- This is the fixed housing of a robot shoulder's strain-wave gear. It joins the gear's outer ring to the output bearing.
- All heights are from the back of that ring, on the gear axis.
- Outer ring: Ø70, z = 0 to 6, with twelve M3 clearance holes on Ø62; the screws come from behind. The plate behind it ends at z = 2.
- Turning inside: a flexible cup of Ø51 up to z = 14, then a clamp disc of Ø53.5 from z = 14 to 16.
- Output bearing: crossed-roller, 50 × 66 × 8, from z = 16 to 24. A ring of Ø78 with six M2.5 screws on Ø72 holds its outer race.
- Load: 39 Nm peak across the axis, which reaches this bearing as about 0.9 kN sideways.
- Greased inside, indoor air outside. Four a year.

The ring's pilot and the bearing seat must share one axis, or the gear runs out of true. A turned part gives both with plain bores. 6061-T6 is enough: 0.9 kN on a seat of 66 × 7.8 mm is under 2 MPa.

The housing starts at z = 2.5, half a millimetre off the plate, so the screws clamp the gear ring and not the housing. It still overlaps the ring by 3.5 mm to centre it.

At the other end the wall stops at z = 23.8. The bearing stands 0.2 mm proud, and its retaining ring presses on the race. The seat's shoulder is 1.5 mm wide and relieved behind, so it touches only the outer race. Inside, a Ø54.5 bore clears the clamp disc by 0.5 mm all round.

The Ø78 outside leaves a 6 mm wall round the bearing, and the M2.5 threads sit in its middle.

The part in build123d (millimetres):

```python
"""Roll housing."""

import math
from types import SimpleNamespace as Sizes
from build123d import *

SIZE_20 = Sizes(od=70, wide=6, pcd=62, holes=12, cup=51, long=14, bore=16, boss=32, boss_t=2, boss_pcd=24, boss_holes=9, boss_from=0,
                wave_bore=20, wave_pcd=26, wave_flange=34, housing=78, bearing=(50, 66, 8), ring_t=3, ring_pcd=72, disc_pcd=41, screw=14, grams=(62, 22, 46))
SIZE_17 = Sizes(od=60, wide=5, pcd=54, holes=8, cup=43, long=12.5, bore=11, boss=27.2, boss_t=1.7, boss_pcd=19.5, boss_holes=8, boss_from=22.5,
                wave_bore=15, wave_pcd=21, wave_flange=29, housing=66, bearing=(40, 51, 5), ring_t=4, ring_pcd=58, disc_pcd=34, screw=12, grams=(45, 17, 38))
DISC_T = 2
NIP = 0.2  # a bearing stands so far proud of its housing or hub, so that its ring, disc or retainer clamps it
SKIRT_D, SKIRT_L = 63, 2.5  # on size 17 only: the bearing's retaining ring is centred on its housing by a skirt
PLATE_FACE = 2
SLIP = 0.01
PITCH = {2: 0.4, 2.5: 0.45, 3: 0.5, 4: 0.7, 5: 0.8, 6: 1.0, 8: 1.25, 10: 1.5, 16: 1.5}
LEAD_IN = 0.3
CENTRE = [(0, 0)]


def polar(r, angle, centre=(0, 0)):
    return centre[0] + r * math.cos(math.radians(angle)), centre[1] + r * math.sin(math.radians(angle))


def circle_of(pcd, count, start=0.0, centre=(0, 0)):
    return [polar(pcd / 2, start + 360 * k / count, centre) for k in range(count)]


def turned(profile, points=CENTRE, on=Plane.XY, mode=Mode.ADD):
    """Revolves corners (d, z), or (d, z, chamfer), about an axis at each point."""
    corners = []
    for k, (d, z, *chamfer_size) in enumerate(profile):
        here = Vector(d / 2, 0, z)
        towards = [(Vector(n[0] / 2, 0, n[1]) - here).normalized() for n in (profile[k - 1], profile[(k + 1) % len(profile)])]
        corners += [here + way * chamfer_size[0] for way in towards] if chamfer_size else [here]
    for p in points:
        place = on * Pos(*p)
        revolve(place * Face(Wire.make_polygon(corners)), Axis(place.position, on.z_dir), mode=mode)


def tapped(points, m, z0, z1, on=Plane.XY):
    """Blind threads from z0 to z1, with the core drilled three pitches further."""
    core = z1 + math.copysign(3 * PITCH[m], z1 - z0)
    turned([(0, z0), (m, z0), (m, z1), (m - PITCH[m], z1), (m - PITCH[m], core), (0, core)], points, on, Mode.SUBTRACT)


def spline_screws(gear, angle=0):
    return circle_of(gear.pcd, gear.holes, 180 / gear.holes + angle)


def ring_screws(gear):
    return circle_of(gear.ring_pcd, 6, 15)


def bearing_z(gear):
    return gear.long + DISC_T, gear.long + DISC_T + gear.bearing[2]


gear = SIZE_20

(_, outer, _), (z0, z1) = gear.bearing, bearing_z(gear)
top, root = z1 - NIP, z1 - SKIRT_L - 0.5
rim = [(gear.housing, root), (SKIRT_D - 2 * SLIP, root), (SKIRT_D - 2 * SLIP, top, LEAD_IN)] if gear is SIZE_17 else [(gear.housing, top, 0.5)]
with BuildPart() as part:
    turned([(gear.od, PLATE_FACE + 0.5, LEAD_IN), (gear.housing, PLATE_FACE + 0.5, 0.5), *rim, (outer, top, LEAD_IN), (outer, z0),
            (outer - 3, z0), (outer - 3, z0 - 0.5), (gear.cup + 3.5, z0 - 1.5), (gear.cup + 3.5, gear.wide), (gear.od, gear.wide)])
    tapped(spline_screws(gear), 3, gear.wide, gear.wide + 6)
    tapped(ring_screws(gear), 2.5, top, top - 5.5)

result = part.part
```
